We need a seal between a wiper motor's steel can and its cast gearbox, against splash and salt outside and grease vapour inside.

Both faces are flat, centred on the motor's axis. They reach radius 34, with ears of 7 mm radius round screws at (-26, 29.5) and (26, -29.5). The gearbox's opening has radius 29.5. The can's has radius 28 and its edge is rounded to 4 mm, so the can is flat only from radius 32 outwards. On each ear, everything more than 36 mm out from the axis towards the screw is a raised land, 1.2 mm high, where metal meets metal; the seal must stay clear of it. Two 3 mm dowels cross the joint at (-28.7, 19.3) and (28, -20.8).

The screws pull the can down until it sits on the lands. 200,000 a year.

The lands fix the gap at 1.2 mm, so a 1.5 mm sheet is squeezed 20 % wherever the can is flat, however hard the screws are driven. Soft NBR stands the grease and fills the cast face. A flat shape like this is cut from sheet on a steel-rule die, which is cheap but needs webs of about 3 mm.

The ring is 4.5 mm wide; its outer 2 mm, beyond the can's rounded edge, gets the full squeeze. It stops 1 mm short of the lands, so it needs no screw holes. A gap of 0.2 mm would be too small: the squeezed rubber spreads about 0.5 mm towards the land, where the can might nip it, and die-cut rubber varies by a few tenths besides. 1 mm has room for both. A closed hole round each dowel would leave no rubber towards the land. Each is therefore a 3.2 mm notch, open on that side. Inside the dowels at least 3.4 mm of unbroken rubber remains. The can presses on the outer 2.5 mm of it, with the full squeeze on 1 mm, and that does the sealing; it is narrow, but enough against splash, which brings no pressure. A small tab stands out at one side.

The model, in CadQuery:

```python
"""Can gasket."""

import math
import cadquery as cq


def polar(centre, r, angle):
    return centre[0] + r * math.cos(math.radians(angle)), centre[1] + r * math.sin(math.radians(angle))


WALL = 2.5
FLANGE_R = 34
EAR_R = 7
EARS = [(-26, 29.5), (26, -29.5)]  # x, y of the can's screws
LAND_R = 36
DOWELS = [(-28.7, 19.3), (28, -20.8)]
DOWEL_D = 3
BARREL_R = 32
GASKET_T = 1.5


def flange_outline():
    sketch = cq.Workplane("XY")
    for i, ear in enumerate(EARS):
        turn = math.degrees(math.atan2(ear[1], ear[0]))
        open_by = math.degrees(math.acos((FLANGE_R - EAR_R) / math.hypot(*ear)))
        if i == 0:
            sketch = sketch.moveTo(*polar((0, 0), FLANGE_R, turn - open_by))
        sketch = (
            sketch.lineTo(*polar(ear, EAR_R, turn - open_by))
            .threePointArc(polar(ear, EAR_R, turn), polar(ear, EAR_R, turn + open_by))
            .lineTo(*polar((0, 0), FLANGE_R, turn + open_by))
            .threePointArc(polar((0, 0), FLANGE_R, turn + 90), polar((0, 0), FLANGE_R, turn + 180 - open_by))
        )
    return sketch.close()


ear_turn = math.degrees(math.atan2(EARS[0][1], EARS[0][0]))

tab = (
    cq.Workplane("XY")
    .box(11, 10, GASKET_T)
    .edges("|Z")
    .fillet(1)
    .translate((-FLANGE_R, 0, 0))
)
bore = cq.Workplane("XY").circle(BARREL_R - WALL).extrude(GASKET_T, both=True)

# the ears end flat, 1 mm short of the land, as the squeezed rubber spreads
land = (
    cq.Workplane("XY")
    .box(2 * (LAND_R - 1), 100, 2 * GASKET_T)
    .rotate((0, 0, 0), (0, 0, 1), ear_turn)
)

gasket = flange_outline().extrude(GASKET_T / 2, both=True).union(tab).cut(bore).intersect(land)

for dowel, ear in zip(DOWELS, EARS):
    slot = (
        cq.Workplane("XY")
        .center(*[d + e / 16 for d, e in zip(dowel, ear)])
        .slot2D(math.hypot(*ear) / 8 + DOWEL_D + 0.2, DOWEL_D + 0.2, ear_turn)
        .extrude(GASKET_T, both=True)
    )
    gasket = gasket.cut(slot)

result = gasket
```
